Under a 10 t powered skate a wheel gear runs close to the floor, and this part must keep dropped nuts and anchors out of its teeth. In mm from the floor below the axle, x outward from the skate's middle, and with the skate unladen (10 t sinks it 1.6 into its treads), the gear is 114 across its tips, centred at z 67.5, from x 237 to 267; frame plates end at z 18 (an outer plate at x 271 to 281, at one end a cross plate at y 72 to 82, at the other a motor plate at x 222 to 232 from y 72 on), with M6 threads at (276, ±50) and (227, ±77); a sheet guard drops two tongues, 6.2 × 1.5, to z 13.2 at (234.25, ±60); the 135 wheel turns inboard of x 232; and a floor pan leaves an opening from x 217.5 out to y ±86.5. A hard object jammed beneath may press up with an estimated 30 kN at one point, and two shoes a skate make 800 a year.

The gear's tips are 10.5 mm above the floor and the frame ends at 18, so the teeth must dip into the part. I use 14 mm wear steel of 450 HB, laser-cut, with its underside 4 mm off the floor, or 2.4 under 10 t.

A milled trough, 34 × 72 mm and 9 mm deep, leaves 1.5 mm under the teeth and a 5 mm floor. That floor is the weak spot. At a yield of 1200 MPa a point load bends it through at about 2π × 1200 × 5²/4 = 47 kN, against the 30 kN it may meet. A 12 mm plate would leave only 3 mm there, which gives way at about 17 kN and can be pressed into the teeth. The floor's strength under 30 kN at one point, also beside the trough's 2 mm inner wall, is still to be tested. The full thickness bears up against frame plates along the outer side and at both ends; the inner side spans free between the ends.

Between y ±52 the plate starts at x 233.5, clear of the wheel. Beyond that, ears reach in to x 218 for the inner screws. The wheel has curved up out of the way there.

The four screws are countersunk from below, so nothing hangs lower than the plate. Two 6.6 mm holes take the guard's tongues. The ends are square, to push a nut along and not climb it; that is to be tested.

CAD program (build123d, mm):

```python
"""Gear shoe. z = 0 is its underside, 4 mm above the floor. Its square ends are meant to push aside, or stall on, what would not pass under it, so that the skate does not climb onto a nut or an anchor."""

from build123d import *

PLATE = 10
FRAME_LOW = 18  # underside of the plates
MIDDLE_X = 130
MOTOR_PLATE_X = 222
OUTER_X = 271
CROSS_Y = 72
WHEEL_D = 135
WHEEL_W = 90
WHEEL_GAP = 2
CORE_BOSS = 7
AXLE_Z = WHEEL_D / 2
DRIVEN_X = MIDDLE_X + PLATE + WHEEL_GAP
MODULE = 3
GEAR_TEETH = 36
GEAR_PILOT = 2
GUARD_T = 1.5
GUARD_GAP = 2
TONGUE_Y = 60
SHOE_T, SHOE_HALF, SHOE_X, SHOE_EAR_Y, SHOE_SINK = 14, 86, (218, 285), 52, 13.6  # a solid shoe under the wheel gear bears on outer, cross and motor plate; 14 leaves 5 under the trough
TROUGH = (34, 72)
TROUGH_CORNER = 7
TIP_GAP = 1.5
SHOE_SCREW_Y = 50
GEAR_X = DRIVEN_X + WHEEL_W + CORE_BOSS - GEAR_PILOT
GUARD_X, SHOE_Z = GEAR_X - GUARD_GAP - GUARD_T, FRAME_LOW - SHOE_T
TROUGH_X, TROUGH_FLOOR = GEAR_X - TIP_GAP + TROUGH[0] / 2, AXLE_Z - MODULE * (GEAR_TEETH / 2 + 1) - TIP_GAP - SHOE_Z
SHOE_SCREWS = [(x, s * y) for x, y in ((OUTER_X + PLATE / 2, SHOE_SCREW_Y), (MOTOR_PLATE_X + PLATE / 2, CROSS_Y + PLATE / 2)) for s in (1, -1)]
TONGUES = [(GUARD_X + GUARD_T / 2, s * TONGUE_Y) for s in (1, -1)]
CUT = Mode.SUBTRACT
CLEAR = {4: 4.5, 5: 5.5, 6: 6.6, 8: 9, 12: 13.5}


def holes(d, *places):
    with Locations(*places):
        Circle(d / 2, mode=CUT)


def shoe_plate():
    with BuildPart() as part:
        with BuildSketch() as sketch:
            half = [(SHOE_X[1], SHOE_HALF), (SHOE_X[0], SHOE_HALF), (SHOE_X[0], SHOE_EAR_Y), (GUARD_X, SHOE_EAR_Y)]
            Polygon(*half, *((x, -y) for x, y in reversed(half)), align=None)
            fillet(sketch.vertices(), 3)
            holes(CLEAR[6], *SHOE_SCREWS, *TONGUES)
        extrude(amount=SHOE_T)
    return part.part


plate = shoe_plate()
with BuildPart() as part:
    add(plate)
    with BuildSketch(Plane.XY.offset(SHOE_T)):
        with Locations((TROUGH_X, 0)):
            RectangleRounded(*TROUGH, TROUGH_CORNER)
    extrude(amount=TROUGH_FLOOR - SHOE_T, mode=CUT)
    with Locations(*(Plane((x, y, 0), z_dir=(0, 0, -1)) for x, y in SHOE_SCREWS)):
        CounterSinkHole(CLEAR[6] / 2, SHOE_SINK / 2, counter_sink_angle=90)

result = part.part
```
